Job: the last idler before a micro servo's output wheel. Its driver and the output wheel share one axis, 5.2 mm from the fixed 1.2 mm pin on which this gear turns.

With z measured up from the gearbox floor, in mm:
- driver: 9 teeth, module 0.35, 20 degrees, 4.04 over the tips, z 2.35 to 4.78;
- output wheel: 20 teeth, module 0.35, 20 degrees, 7.76 over the tips, z 4.95 to 8.45;
- another gear on the same pin ends at z 2.68, and a fixed boss starts at z 8.72;
- the room round the pin is 8.0 across.

Each mesh reduces by about 2.2:1. In a stall the output wheel carries 0.196 N m; in use this gear turns at up to about 150 rpm. It runs greased, in damp air, and must keep its centres. Yearly need: 100,000.

Both meshes have the same centres and ratio, so I use a 20-tooth wheel below and a 9-tooth pinion above, in one moulding.

The output mesh sets the strength: 0.196 / 0.00359 = 55 N. Over a 3.5 mm face at module 0.35, with a form factor near 0.48, that is about 94 MPa. Glass-filled PBT takes this in short stalls and barely swells in damp air. The pinion's teeth are 1.8 modules thick at the pitch circle, against 1.57 for a standard tooth, which strengthens a small pinion. Their roots are fully rounded.

The wheel sees only 25 N, so its face is 1.85 mm. At 7.76 mm over the tips it clears the room by 0.12 mm a side. The pinion is 3.95 mm long and spans the whole output wheel.

The bore runs with 0.03 mm of play and has a 0.3 mm lead-in below. A low collar on top takes the thrust, leaving 0.07 mm to the boss.

CAD program (build123d, mm):

```python
"""Fourth gear. Its z = 0 is the wheel's underside, 2.75 mm above the gearbox floor."""

import math
from build123d import *

DRAFT = 0.5
DECK_Z = 17.0  # height of the gearbox floor in the whole servo
STAGES = [(0.15, 9, 35), (0.2, 8, 37), (0.25, 12, 30), (0.35, 9, 20), (0.35, 9, 20)]
CENTRES = [3.3, 4.6, 5.2, 5.2, 5.2]
FORMS = [(20, 1.79, 5.42, 2.0), (20, 2.18, 7.8, 2.0), (25, 3.5, 7.8, 1.63), (20, 4.04, 7.76, 1.8), (20, 4.04, 7.76, 1.8)]
BACKLASH = 0.025
ROOT_CLEAR, PINION_ROUND, WHEEL_ROUND = 0.2, 0.45, 0.55  # in modules; the last two are the heights of the rounded roots
END_PLAY = 0.07
BORE_PLAY = 0.03
PASSING = 0.15
FACES, GAPS = [0.8, 0.8, 1.05, 1.85, 3.5], [0.35, 0.4, 0.35]  # of the five wheels, and between the last four
WHEEL_Z = [DECK_Z + PASSING + sum(FACES[1:k]) + sum(GAPS[: k - 1]) for k in (2, 1, 2, 3, 4)]  # their undersides; the first lies level with the third
THRUST_H = 0.1
BORE_LEAD = 0.3
MAIN_PIN_D = 1.2
OUTPUT_Z, OUTPUT_FACE = WHEEL_Z[4], FACES[4]
GEAR_TOPS = [WHEEL_Z[0] + FACES[0] + THRUST_H, WHEEL_Z[3] - END_PLAY, OUTPUT_Z - END_PLAY, OUTPUT_Z + OUTPUT_FACE + 2 * THRUST_H]
GEAR_STEPS = [(DECK_Z + END_PLAY, WHEEL_Z[0]), *[(WHEEL_Z[k], WHEEL_Z[k] + FACES[k]) for k in (1, 2, 3)]]
GEAR_Z = [(*steps, top - THRUST_H, top) for steps, top in zip(GEAR_STEPS, GEAR_TOPS)]
UP = (Align.CENTER, Align.CENTER, Align.MIN)


def level(z):
    return Plane.XY.offset(z)


def round_on(x, y, d, z0, z1, mode=Mode.ADD, taper=DRAFT):
    """A boss or hole of diameter d at z0 that narrows toward z1."""
    far = d / 2 - abs(z1 - z0) * math.tan(math.radians(taper))
    with Locations(Plane((x, y, z0), x_dir=(1, 0, 0), z_dir=(0, 0, z1 - z0))):
        if taper:
            Cone(d / 2, far, abs(z1 - z0), align=UP, mode=mode)
        else:
            Cylinder(d / 2, abs(z1 - z0), align=UP, mode=mode)


def lead_in(x, y, d, z, way, size):
    """A 45 degree chamfer at the mouth of a hole that runs from z along way."""
    with Locations(Plane((x, y, z), x_dir=(1, 0, 0), z_dir=(0, 0, way))):
        Cone(d / 2 + size, d / 2 - size, 2 * size, align=UP, mode=Mode.SUBTRACT)


def polar(r, degrees):
    return r * math.cos(math.radians(degrees)), r * math.sin(math.radians(degrees))


def tip_r(stage, wheel):
    return FORMS[stage][1 + wheel] / 2


def root_r(stage, wheel):
    return CENTRES[stage] - tip_r(stage, not wheel) - ROOT_CLEAR * STAGES[stage][0]


def teeth(stage, z, wheel):
    """The involute outline of a stage's wheel or pinion at height z, with a tooth on +X and fully rounded roots."""
    (module, *counts), (angle, *_, thick) = STAGES[stage], FORMS[stage]
    count, alpha, tip, root = counts[wheel], math.radians(angle), tip_r(stage, wheel), root_r(stage, wheel)
    base = module * count / 2 * math.cos(alpha)
    involute = lambda a: math.tan(a) - a
    if wheel:  # its teeth fill what the pinion's leave free at the working pressure angle
        working = math.acos(module * sum(counts) / 2 * math.cos(alpha) / CENTRES[stage])
        thick = math.pi + sum(counts) * (involute(working) - involute(alpha)) - thick - BACKLASH / module
    half = lambda r: math.degrees(thick / count + involute(alpha) - involute(math.acos(min(base / r, 1))))
    foot, step = root + (WHEEL_ROUND if wheel else PINION_ROUND) * module, 360 / count
    radii = [foot + (tip - foot) * k / 6 for k in range(7)]
    with BuildSketch(level(z)) as outline:
        with BuildLine():
            for at in (k * step for k in range(count)):
                Spline([polar(r, at - half(r)) for r in radii])
                ThreePointArc(polar(tip, at - half(tip)), polar(tip, at), polar(tip, at + half(tip)))
                Spline([polar(r, at + half(r)) for r in reversed(radii)])
                ThreePointArc(polar(foot, at + half(foot)), polar(root, at + step / 2), polar(foot, at + step - half(foot)))
        make_face()
    return outline.sketch


k = 3
bore = MAIN_PIN_D

under, wheel_top, pinion_top, top = (z - GEAR_Z[k][0] for z in GEAR_Z[k])
with BuildPart() as part:
    extrude(teeth(k, under, wheel=True), wheel_top)
    extrude(teeth(k + 1, wheel_top, wheel=False), pinion_top - wheel_top)
    round_on(0, 0, 2 * root_r(k + 1, wheel=False) - 0.02, pinion_top, top, taper=0)
    round_on(0, 0, bore + BORE_PLAY, under, top, Mode.SUBTRACT, 0)
    lead_in(0, 0, bore + BORE_PLAY, under, 1, BORE_LEAD)

result = part.part
```
